In a toy's leg drive, a crank's push has to become a sideways swing of an upright shaft. This part swings about 40° on a fixed nylon sleeve, 6.45 mm at its foot and tapering by 0.6° a side. Heights count from the shoulder at that foot, which is 7.4 mm across and hardly wider below; a ceiling lies at 8.3 mm. The crank's link is 3.9 mm thick, lies from 0.1 to 4.0 mm, and has an eye of 3.3 mm at 12 mm from the sleeve's axis. It pushes and pulls with 15 N.

The nylon shaft to be carried is 4.8 mm thick, 17.5 mm from the axis and 30° round from the link's eye. It turns in this part and has shoulders at -10.4 and +4.2 mm. The legs load it sideways at about -18 mm. A gear 25.2 mm across, coaxial with the sleeve, fills the heights from -9.7 to -5.9 mm. Quantity: 50,000 a year.

The shaft has to get past the gear, so it runs in a long tube behind it. The tube is 14.4 mm long with a 4.9 mm bore, which keeps the shaft upright although it is loaded at its lower end. It clears the gear's teeth by over 1 mm.

A web 4.5 mm thick and 9.4 mm deep joins tube and hub, and passes 0.6 mm over the gear. It starts 4.1 mm from the axis, to clear the shoulder, so the hub is 9.6 mm across to meet its full width; a hub of 8.8 mm would touch only about 3 mm of it. The link's 15 N at 12 mm gives 15 x 12 / 17.5 = 10 N at the tube. Only the top 4.0 mm of the web meets the hub, so its root bends at 10 x 12.7 / (4.0 x 4.5² / 6) = 9 MPa. The load sits 20 mm below the root's middle and twists it too, with 10 x 20 / (0.215 x 4.5 x 4.0²) = 13 MPa of shear. Together that is √(9² + 3 x 13²) = 24 MPa. The load reverses at every swing, and acetal then tires at about 30 MPa, so the root lasts, but with little to spare. A web of 2.8 mm would bend at 10 x 12.7 / (4.0 x 2.8² / 6) = 24 MPa, with 10 x 20 / (0.228 x 4.0 x 2.8²) = 28 MPa of shear, together √(24² + 3 x 28²) = 54 MPa: under acetal's yield of about 65 MPa, so it would bear a single push, but it would soon tire. The lever, which braces one side of the root, is not counted in either case.

The lever is 2.8 mm thick and lies on top of the link, with a 3.2 mm pin hanging into its eye. That shuts the link in without a clip. The hub's bore has the sleeve's taper, with 0.15 mm of play throughout. A funnel of 0.2 mm opens its mouth to 7.0 mm, which leaves a ring 0.2 mm wide to rest on the shoulder. A funnel of 0.4 mm would be 7.4 mm wide, like the shoulder, and the hub would ride on the shoulder's edge with no flat under it. Acetal slides well on nylon. The mould parts under the lever, and two pins meet in the tube.

The model, in CadQuery:

```python
"""Swing arm. Its hub turns on the nylon sleeve, and the nylon shaft in its tube behind the gear. Z is 0 under its lever, 4.1 mm above the sleeve's shoulder; the constants that end in _Z count from 0.2 mm above that shoulder."""

import cadquery as cq
from math import radians, tan

PITCH = 8
GAP = 0.1  # every outline stands this far inside the grid
DRAFT = 0.6
SLOPE = tan(radians(DRAFT))
HOLE_D = 4.9
AXLE_LEAD = 0.3
BEARING_D = 5.0
BEAM_W, THIN = 7.4, 3.9
LAYER = PITCH / 2  # thin pieces stack at this pitch
PLAY = LAYER - THIN
GEAR_FACE, GEAR_LENGTH = 3.8, PITCH - 2 * PLAY
FUNNEL = 0.2  # leaves the hub a flat ring to rest on the shoulder
GEAR_Z = -2 * LAYER
CAM_Z = GEAR_Z + (GEAR_LENGTH + THIN) / 2  # middle of the crank, under the link
LINK_Z = CAM_Z + LAYER
LEVER_Z = LINK_Z + THIN / 2 + PLAY  # underside
MOUNT_Z = PITCH + GAP  # the ceiling
STAY_GAP = 0.4
JOINT_D = 3.2
LINK_W = 5.4
PIVOT_BORE = 6.6
SWING_HUB_D = 9.6  # meets the web over its full width
SWING_L, SWING_WEB, SWING_WEB_Y = 17.5, 4.5, 4.1
SWING_LEVER_L, SWING_LEVER_ANGLE = 12, 60
LEVER_T = 2.8
TIE_Z = -10.6


def bearing_bore(length, diameter=BEARING_D, lead=AXLE_LEAD):
    """What is cut away for a shaft to turn in, centred on z = 0, with a lead-in at each end."""
    radius, top = diameter / 2, length / 2
    return (
        cq.Workplane("XZ")
        .polyline([(0, -top), (radius + lead, -top), (radius, lead - top), (radius, top - lead), (radius + lead, top), (0, top)])
        .close()
        .revolve(360, (0, 0), (0, 1))
    )


def peg(diameter, length, lead=AXLE_LEAD):
    """A round pin up from z = 0, with a lead-in at its tip."""
    return cq.Workplane("XY").circle(diameter / 2).extrude(length).faces(">Z").edges().chamfer(lead)


def lever(length):
    """A flat arm on z = 0 from the origin along +X, with a link's pin under its end."""
    pin = peg(JOINT_D, THIN).rotate((0, 0, 0), (1, 0, 0), 180).translate((length, 0, 0))
    return (
        cq.Workplane("XY")
        .center(length / 2, 0)
        .slot2D(length + LINK_W, LINK_W)
        .extrude(LEVER_T)
        .union(pin)
    )


STAY_Z = GEAR_Z + GEAR_FACE / 2 + STAY_GAP  # underside of the sleeve's base, over the gear
TUBE_L = LEVER_Z - TIE_Z - PLAY

above, below = MOUNT_Z - PLAY - LEVER_Z, LAYER

hub = (
    cq.Workplane("XY")
    .circle(SWING_HUB_D / 2)
    .extrude(above, taper=DRAFT)
    .union(cq.Workplane("XY").circle(SWING_HUB_D / 2).extrude(-below, taper=DRAFT))
)
web = (
    cq.Workplane("XY")
    .center(0, (SWING_WEB_Y + SWING_L) / 2)
    .rect(SWING_WEB, SWING_L - SWING_WEB_Y)
    .extrude(STAY_Z + 2 * PLAY - LEVER_Z, taper=DRAFT)
)
tube = cq.Workplane("XY").center(0, SWING_L).circle(BEAM_W / 2).extrude(-TUBE_L, taper=DRAFT)

base = cq.Vector(0, 0, -below)
pivot = cq.Solid.makeCone(PIVOT_BORE / 2, PIVOT_BORE / 2 - (above + below) * SLOPE, above + below, pnt=base)
funnel = cq.Solid.makeCone(PIVOT_BORE / 2 + FUNNEL, PIVOT_BORE / 2 - PLAY, FUNNEL + PLAY, pnt=base)

result = (
    hub
    .union(lever(SWING_LEVER_L).rotate((0, 0, 0), (0, 0, 1), SWING_LEVER_ANGLE))
    .union(web)
    .union(tube)
    .cut(bearing_bore(TUBE_L, HOLE_D).translate((0, SWING_L, -TUBE_L / 2)))
    .cut(cq.Workplane(obj=pivot))
    .cut(cq.Workplane(obj=funnel))
)
```
